Design the deck that carries the camera turret and electronics in a small helicopter's nose. Distances are ahead of the mast, offsets from the centreline, with + to port.

- It hangs under two cross bars with M4 threads at ±60, 92 and 202 ahead.
- Turret: a 76 mm round cup passes through the deck at 340. It stands on four rubber buffers with M4 studs, at ±46, 354 and at ±48, 312.
- Power board: M3 standoffs at ±50, 235 and 289.
- Autopilot: M3 at -19 and -65, 108 and 188.
- Computer: M3 at +42, 108 and 188.

The side frames stand 172 mm apart. The rounded nose skin narrows to 120 mm inside at 355 and closes at 405.

The turret weighs 5.2 kg loaded, doubled in a hard landing. Its picture suffers if the deck is springy. Twenty a year.

The turret hangs 138 mm ahead of the nearer bar, so the deck overhangs, and stiffness settles it before strength does.

I take 5 mm 6061-T6 plate. Under 51 N the overhang bends 51 x 138³ / (3 x 69,000 x 1,300) = 0.5 mm, and the plate between the bars adds 0.4 mm. A 3 mm plate would sag 4.6 times as much. In a hard landing the weakest place, beside the windows under the two boxes, sees about 28 MPa.

A flat plate needs no tool, so it is laser-cut and then tapped in a jig. The M3 and M4 threads are in the plate itself, which saves loose nuts.

The outline is 168 mm wide between the frames and tapers with the skin. The turret's hole is 80 mm, so the cup can move 2 mm on its buffers. Three windows under the board and the two boxes take out 86 g.

The model, in FreeCAD:

```python
"""Nose deck. The mast stands on x = y = 0, the nose points to -y, +x is port, and the plate's underside is z = 0."""

import FreeCAD as App
import Part
from FreeCAD import Vector

BAR_HOLE_X = 60
DECK_T = 3
NOSE_DECK_T = 5
NOSE_DECK_TOP, LOW_DECK_Z, REAR_DECK_Z = 361, 218, 400
NOSE_BARS = (-202, -92)
BOARD_Y = -262
BOARD_HOLES = (100, 54)
BOXES = {  # size, place on its deck
    "Autopilot": ((62, 70, 30), (-42, -148, NOSE_DECK_TOP + 10)), "Mission computer": ((62, 70, 36), (42, -148, NOSE_DECK_TOP)),
    "Engine controller": ((66, 58, 34), (-42, 190, REAR_DECK_Z + DECK_T)), "Charge regulator": ((56, 40, 26), (46, 177, REAR_DECK_Z + DECK_T)),
    "Radio modem": ((50, 32, 16), (-46, 260, REAR_DECK_Z + DECK_T)), "Satellite antenna": ((40, 40, 14), (12, 266, REAR_DECK_Z + DECK_T)),
    "Cut-off receiver": ((28, 22, 14), (53, 226, REAR_DECK_Z + DECK_T)), "Laser altimeter": ((36, 24, 30), (4, 84, LOW_DECK_Z + DECK_T))}
BOX_EAR = 5
TURRET_Y = -340
CRADLE_D = 76
BUFFERS = [(46, -354), (48, -312)]


def outline(points, r, height):
    """A prism through the points, its upright corners rounded to r."""
    wire = Part.makePolygon([Vector(x, y, 0) for x, y in [*points, points[0]]])
    prism = Part.Face(wire).extrude(Vector(0, 0, height))
    return prism.makeFillet(r, [e for e in prism.Edges if e.BoundBox.ZLength > height / 2])


def square(half):
    return [(x, y) for x in (-half, half) for y in (-half, half)]


def box_screws(name):
    (w, length, _), (x, y, _) = BOXES[name]
    if name == "Autopilot":
        return [(x + dx * (w / 2 - 8), y + dy * (length / 2 + BOX_EAR)) for dx, dy in square(1)]
    return [(x, y + side * (length / 2 + BOX_EAR)) for side in (-1, 1)] if name not in ("Laser altimeter", "Satellite antenna", "Cut-off receiver") else [(x + side * (w / 2 + BOX_EAR), y) for side in (-1, 1)]


def board_screws():
    return [(x * BOARD_HOLES[0] / 2, BOARD_Y + y * BOARD_HOLES[1] / 2) for x, y in square(1)]


def sided(points):
    return points + [(-x, y) for x, y in points[::-1]]


shape = sided([(30, -392), (49, -376), (57, -355), (84, -250), (84, -86)])
bars = NOSE_BARS
tapped = [*board_screws(), *box_screws("Autopilot"), *box_screws("Mission computer")]
plain = [(0, TURRET_Y, CRADLE_D + 4), *[(x, y, 4) for x, y in sided(BUFFERS)]]
slots = [(0, BOARD_Y, 70, 34), (-42, -148, 40, 50), (42, -148, 40, 50)]
thickness = NOSE_DECK_T

plate = outline(shape, 5, thickness)

holes = [(x, y, 4.5) for x in (-BAR_HOLE_X, BAR_HOLE_X) for y in bars]
holes += [(x, y, 3) for x, y in tapped]
holes += plain
cuts = [Part.makeCylinder(d / 2, thickness, Vector(x, y, 0)) for x, y, d in holes]
for x, y, w, length in slots:
    corners = [(x - w / 2, y - length / 2), (x + w / 2, y - length / 2),
               (x + w / 2, y + length / 2), (x - w / 2, y + length / 2)]
    cuts.append(outline(corners, 1.5, thickness))

result = plate.cut(cuts)
Part.show(result)
```
